At the top of a seven-string guitar's neck, one piece spaces the strings and ends their sounding length. Datum: the end face of the fretboard and the flat neck face it stands on.

- Seat: 48 mm wide, 6 mm long from the fretboard toward the tuners. An 8 mm wide channel crosses it on the centreline.
- Fretboard: 6 mm thick in the middle, top radius 400 mm.
- Strings, bass to treble: 1.50, 1.17, 0.91, 0.66, 0.43, 0.33, 0.25 mm, 6.8 apart about the centreline. At the datum face their undersides lie 1.7 mm above the fretboard's curve.
- Behind the piece the strings run down at about 11°, each with 76 N. They must slide when tuned and not shift sideways when bent.
- Glued in place; sweat.
- 2,000 wanted each year.

Each string bends about 11° here and presses down with 2 × 76 × sin 5.5° = 15 N, while its windings saw at the groove. PPS with 40 % glass is hard and stiff, and it moulds the seven groove depths in one shot. How freely the strings slide in it is to be tested.

The grooves are 90° vees, which centre any gauge. Each root is set lower for a thicker string, so all the undersides come out 1.7 mm above the board. Grooves and top fall 6° toward the tuners, about half the bend, so the string turns partly at each edge instead of all at one.

The piece fills the 6 × 48 mm seat. Four pockets from below, 4.5 mm deep, keep the side walls at about 1.8 to 2 mm, so that they don't sink in the mould. The top above the pockets is 3 to 3.8 mm thick between the grooves, up to twice the walls, and can still sink; the groove heights are to be measured on the first mouldings. At least 1.7 mm remains under the deepest groove. The sides have 0.6° of draft and the pockets 1°.

CAD program (CadQuery, mm):

```python
"""String nut. z = 0 is its seat on the neck and x = 0 the middle of that seat: the fretboard's end face is at x = -3.
+x points to the tuners, +y to the bass side. Each string lies in a vee that falls toward the tuners."""

from math import sqrt
import cadquery as cq

GAUGES = [1.5, 1.17, 0.91, 0.66, 0.43, 0.33, 0.25]
STRINGS = range(len(GAUGES))
NUT_PITCH = 6.8
NUT_Y = [(3 - i) * NUT_PITCH for i in STRINGS]
NUT_ACTION = 1.7
NUT_W = 48
GLUE_Z, BOARD_T, BOARD_R = 45, 6, 400  # the neck's face above the guitar's back, the fretboard's thickness and radius
NUT_T, NUT_TOP = 6, 2.5
HEAD_ANGLE = 12


def board_z(y):
    return GLUE_Z + BOARD_T - BOARD_R + sqrt(BOARD_R**2 - y**2)


nut = cq.Workplane("XY").rect(NUT_T, NUT_W).extrude(BOARD_T + NUT_TOP + 1, taper=0.6)

crown = (
    cq.Workplane("YZ")
    .circle(BOARD_R)
    .extrude(2 * NUT_T, both=True)
    .translate((0, 0, -BOARD_R))
    .rotate((0, 0, 0), (0, 1, 0), HEAD_ANGLE / 2)
    .translate((-NUT_T / 2, 0, BOARD_T + NUT_TOP))
)
nut = nut.intersect(crown)

vee = (
    cq.Workplane("XY")
    .box(4 * NUT_T, 3, 3, centered=(True, False, False))
    .rotate((0, 0, 0), (1, 0, 0), 45)
    .rotate((0, 0, 0), (0, 1, 0), HEAD_ANGLE / 2)
)
for y, d in zip(NUT_Y, GAUGES):
    root = board_z(y) - GLUE_Z + NUT_ACTION - d * (sqrt(2) - 1) / 2
    nut = nut.cut(vee.translate((-NUT_T / 2, y, root)))

pocket = cq.Sketch().rect(2.4, 9.5).vertices().fillet(0.8)
cores = (
    cq.Workplane("XY")
    .rarray(1, 11.5, 1, 4)
    .placeSketch(pocket)
    .extrude(4.5, taper=1)
)
nut = nut.cut(cores)  # cored out from below

result = nut
```
